This is the fixed body of an outdoor drone motor, 5,000 a year, and it carries the wound core and two 6 × 17 × 6 mm bearings on a multirotor's arm. Measured forward from the arm face, the bearings occupy 3 to 9 mm and 19.7 to 25.7 mm, and the core 11.5 to 26.5 mm, with a 21 mm bore, a flat in it 10 mm from the axis at 18° and a bare seating face out to 24 mm diameter; four M4 arm screws enter 4 to 7 mm on a 30 mm circle, the first at 45°, and the coils start at 7.6 mm, outside 26 mm diameter. Behind the core, the winding's ends need the room outside 23.6 mm diameter down to 9 mm; their star-point sleeve and the leads' potting, both glued to this part, need the room outside 21 mm from there down to 5 mm. Outside 25 mm they reach lower between the arm screws: the sleeve to 4.5 mm between those at 315° and 45°, and the potting, with the leads, to 0.6 mm between those at 225° and 315°. It must take 1.94 N m from the core, 83.5 N of forward thrust from the rear bearing and a 200 N side knock on the shaft 57.5 mm from the arm face, and grip both bearings at 75 °C.

Both bearings and the core must share one axis, so their seats are turned in one chucking from 6061-T6 bar. Lugs, holes and flat are then milled, and the part is anodised.

- The bearing seats are 16.98 mm, 0.02 under the bearings, because aluminium grows more than steel when hot. Between them a 15 mm waist leaves a shoulder for each bearing. The rear one takes the thrust.
- The tube is 20.92 mm, which leaves 0.04 mm of glue all round. Its flat, 9.96 mm from the axis, sets the core's angle and backs up the glue against torque.
- A 23.5 mm shoulder stops the core at 11.5 mm.
- The flange is 5 mm thick, enough thread for M4 and clear of the winding. Lugs of 3.75 mm radius reach out to the screws from a 25 mm hub, and leave the gaps between them to the sleeve and the leads.

The side knock puts 200 × 52.5 = 10,500 N mm on the 21 mm neck, about 20 MPa.

CAD program (CadQuery, mm):

```python
"""Base."""

import cadquery as cq

EDGE = 0.2  # edge break
LEAD_IN = 0.5  # chamfer where a piece is pushed on or in
BEARING_D = 17
BEARING_W = 6
BEARING_EDGE = 0.3
REAR_BEARING_AT = 3
STATOR_L = 15
STATOR_AT = 11.5
STATOR_END = STATOR_AT + STATOR_L
FIRST_TOOTH = 18
STATOR_BORE, STATOR_FLAT = 21, 10  # the flat, from the axis, clocks the sheets and bears the torque
FLANGE_T, FLANGE_D = 5, 25
LUGS, LUG_R, LUG_BLEND, FIRST_LUG = 4, 3.75, 3.5, 45
MOUNT_PCD = 30
MOUNT_THREAD = 4
MOUNT_SINK = 4.5
RECESS_D = 19.5
NECK_D, SHOULDER_D, SHOULDER_AT = 21, 23.5, 9
TUBE_PLAY = 0.08  # for glue, in the stamped bore
TUBE_D, TUBE_FLAT = STATOR_BORE - TUBE_PLAY, STATOR_FLAT - TUBE_PLAY / 2
SEAT_D = BEARING_D - 0.02  # seat for a 606 bearing, low in N7, so that it still grips at 75 C
WAIST_D = 15  # between the seats
FRONT_BEARING_AT = 19.7  # sunk 0.8 in the tube, which leaves room for the spring that preloads the bearings


def turned(profile):
    """The half section through (radius, z) points, revolved about Z."""
    return cq.Workplane("XZ").polyline(profile).close().revolve(360, (0, 0, 0), (0, 1, 0))


def in_corner(edge):
    """Whether an upright edge lies where a lug meets the round flange."""
    c = edge.Center()
    return abs((c.x**2 + c.y**2) ** 0.5 - FLANGE_D / 2) < 1e-3 and abs(c.y) > 1e-3


def flange():
    lugs = cq.Workplane("XY").polarArray(MOUNT_PCD / 2, FIRST_LUG, 360, LUGS).circle(LUG_R).extrude(FLANGE_T)
    return (
        cq.Workplane("XY")
        .circle(FLANGE_D / 2)
        .extrude(FLANGE_T)
        .union(lugs)
        .edges("|Z")
        .filter(in_corner)
        .fillet(LUG_BLEND)
    )


seat, waist, tube = SEAT_D / 2, WAIST_D / 2, TUBE_D / 2
rear_stop = REAR_BEARING_AT + BEARING_W

base = flange().faces("<Z").edges().chamfer(EDGE)
# neck, stator shoulder and bearing tube
base = base.union(turned([
    (0, FLANGE_T), (NECK_D / 2, FLANGE_T), (NECK_D / 2, SHOULDER_AT), (SHOULDER_D / 2, SHOULDER_AT),
    (SHOULDER_D / 2, STATOR_AT), (tube, STATOR_AT), (tube, STATOR_END - LEAD_IN),
    (tube - LEAD_IN, STATOR_END), (0, STATOR_END),
]))
# recess and the two bearing seats
base = base.cut(turned([
    (0, 0), (RECESS_D / 2, 0), (seat, REAR_BEARING_AT), (seat, rear_stop), (waist, rear_stop),
    (waist, FRONT_BEARING_AT), (seat, FRONT_BEARING_AT), (seat, STATOR_END - BEARING_EDGE),
    (seat + BEARING_EDGE, STATOR_END), (0, STATOR_END),
]))
# flat for the stator, under its first tooth
base = base.cut(
    cq.Workplane("XY")
    .box(TUBE_D, TUBE_D, STATOR_L, centered=(False, True, False))
    .translate((TUBE_FLAT, 0, STATOR_AT))
    .rotate((0, 0, 0), (0, 0, 1), FIRST_TOOTH)
)
# mounting holes, sunk from below
base = (
    base.copyWorkplane(cq.Workplane(cq.Plane((0, 0, 0), (1, 0, 0), (0, 0, -1))))
    .polarArray(MOUNT_PCD / 2, FIRST_LUG, 360, LUGS)
    .cskHole(MOUNT_THREAD, MOUNT_SINK, 90, depth=FLANGE_T)
)

result = base
```
